- Hand grip for the pull bar of a home rower, two to a bar: 40,000 a year.
- The bar is a coated steel tube, 25 mm across and 350 long. Each grip starts at an end of the bar.
- End plugs with 32 mm heads close the bar after the grips are on.
- In the middle the bar has a strap eye 23 mm wide, and a storage clip needs at least 50 mm of bare tube there.
- A full hand holds it, pulling up to 400 N square to the bar, thousands of strokes a week.
- It must not creep along the bar or turn in a sweaty hand.
- Indoors, 5 to 40 °C.

A plain foam sleeve does this job: it is soft, light and dry to hold. Since the section never changes, it is extruded as tube and cut to length, with no mould.

The bore is 24 mm on a 25 mm bar, so the foam stays stretched and grips the tube without glue. A 4.5 mm wall brings the outside to 33 mm, thick enough to cushion the steel yet easy to close a hand round. The plug's head covers nearly all of the cut end and stops the sleeve working off.

At 120 mm long it takes a broad hand with some room to shift. Two of them leave 110 mm of bare bar in the middle for the eye and the clip.

The part in CadQuery (millimetres):

```python
"""Grip."""

import cadquery as cq

GRIP = (33, 33, 16.5, 4.5)
GRIP_L = 120

w, h, r, wall = GRIP
length = GRIP_L

result = (
    cq.Workplane("XZ")
    .circle(r)
    .circle(r - wall)
    .extrude(length / 2, both=True)
)
```
